A motor drives a shaft through a short belt on a flat plate. The stage needs a guard that also houses a small circuit board. Datum: the shaft's axis on the plate's face, x away from the motor.
- The plate runs from x -112 to 38 and is 84 mm wide. M4 threads at x -88 and 29, y ±35.
- The large pulley is 41.4 mm across, and its shaft stands 23.5 mm high. The motor's pulley is near x -74.
- Board: 82 x 44 x 1.6 mm, centred at x -55, with screw holes 74 x 36 mm apart and plugs about 6 mm tall. Three lamps at x -67, -56.5 and -45.5, y 10, must be seen from outside.
- Leads enter through two 14 mm grommets made for 2.5 mm walls.
- The belt's tension is checked through the motor end, which a separate 1.52 mm panel, 84 x 48 mm, closes.
- 24 a year, indoors.

Bosses, deep screw wells and side openings in one shell would need a costly mould. At 24 a year I print it in PA12.

The box is 148.5 x 84 x 48 mm with 2.5 mm walls, which suit the grommets. It stops 1.52 mm short of the plate's end, so the panel finishes flush.

The board hangs under the lid on four 7 mm bosses. Its face is then about 37 mm above the plate, and its plugs clear the shaft's end by some 7 mm. Three 3 mm holes show the lamps.

Four pillars carry the fixing screws. Each has an 8.5 mm well that leaves only 4 mm under the head, so short M4 screws reach the plate. A 56 x 26 mm window in the end wall gives access to the belt. Blocks in its corners take the panel's tapping screws.

CAD program (CadQuery, mm):

```python
"""Belt cover. Closes the reduction stage and carries the sensor board inside its lid."""

import cadquery as cq

CLEARANCE = {3: 3.4, 4: 4.5, 5: 5.5, 6: 6.6, 8: 9}
HOUSING_X0, HOUSING_X1, HOUSING_W, HOUSING_DEPTH, HOUSING_WALL = -112, 38, 84, 48, 2.5
HOUSING_SCREWS = [(x, y) for x in (-88, 29) for y in (-35, 35)]
WELL_D, WELL_FLOOR, PILLAR_D = 8.5, 4, 13
PANEL_T, PANEL_INSET, PANEL_BOSS, PANEL_WINDOW = 1.52, 4.5, 10, (56, 26)
PILOT_29 = 2.3  # for 2.9 mm tapping screws
GROMMET_XS = (-72, -44)
GROMMET_Z = 34
GROMMET_HOLE = 14
BOARD_L = 82
BOARD_W = 44
BOARD_X = -55
BOARD_INSET = 4
BOARD_BOSS = 7
BOARD_HOLES = [(sx * (BOARD_L / 2 - BOARD_INSET), sy * (BOARD_W / 2 - BOARD_INSET)) for sx in (-1, 1) for sy in (-1, 1)]
BOARD_LAMPS, LAMP_Y, LAMP_HOLE = (-12, -1.5, 9.5), -10, 3  # supply and both ends, seen through the lid
BOARD_Z = HOUSING_DEPTH - HOUSING_WALL - BOARD_BOSS

PANEL_SCREWS = [(sy * (HOUSING_W / 2 - PANEL_INSET), z) for sy in (-1, 1) for z in (PANEL_INSET, HOUSING_DEPTH - PANEL_INSET)]
COVER_X0 = HOUSING_X0 + PANEL_T

length, middle, inner = HOUSING_X1 - COVER_X0, (HOUSING_X1 + COVER_X0) / 2, HOUSING_DEPTH - HOUSING_WALL
bosses = [(BOARD_X + x, y) for x, y in BOARD_HOLES]

base = cq.Workplane("XY")
end = cq.Workplane("YZ", origin=(COVER_X0, 0, 0))
side = cq.Workplane("XZ", origin=(0, -HOUSING_W / 2, 0))
board = cq.Workplane("XY", origin=(0, 0, BOARD_Z))

cavity = (
    cq.Workplane("XY", origin=(middle, 0, 0))
    .rect(length - 2 * HOUSING_WALL, HOUSING_W - 2 * HOUSING_WALL)
    .extrude(inner)
)
cover = (
    cq.Workplane("XY", origin=(middle, 0, 0))
    .rect(length, HOUSING_W)
    .extrude(HOUSING_DEPTH)
    .cut(cavity)
    .union(base.pushPoints(HOUSING_SCREWS).circle(PILLAR_D / 2).extrude(inner))
    .union(end.pushPoints(PANEL_SCREWS).rect(2 * PANEL_INSET, 2 * PANEL_INSET).extrude(PANEL_BOSS))
    .union(board.pushPoints(bosses).circle(3.5).extrude(BOARD_BOSS))
)

cover = (
    cover.faces(">Z")
    .workplane(origin=(0, 0, HOUSING_DEPTH))
    .pushPoints(HOUSING_SCREWS)
    .cboreHole(CLEARANCE[4], WELL_D, HOUSING_DEPTH - WELL_FLOOR)
)
cover = cover.cut(end.pushPoints(PANEL_SCREWS).circle(PILOT_29 / 2).extrude(PANEL_BOSS))
cover = cover.cut(board.pushPoints(bosses).circle(PILOT_29 / 2).extrude(BOARD_BOSS + 1.5))
cover = (
    cover.faces(">Z")
    .workplane(origin=(0, 0, HOUSING_DEPTH))
    .pushPoints([(BOARD_X + x, -LAMP_Y) for x in BOARD_LAMPS])
    .hole(LAMP_HOLE, HOUSING_WALL)
)
cover = cover.cut(
    side.pushPoints([(x, GROMMET_Z) for x in GROMMET_XS]).circle(GROMMET_HOLE / 2).extrude(-HOUSING_WALL)
)

# window for checking the belt's tension
window = (
    cq.Workplane("YZ", origin=(COVER_X0, 0, HOUSING_DEPTH / 2))
    .rect(*PANEL_WINDOW)
    .extrude(HOUSING_WALL)
    .edges("|X")
    .fillet(4)
)

result = cover.cut(window)
```
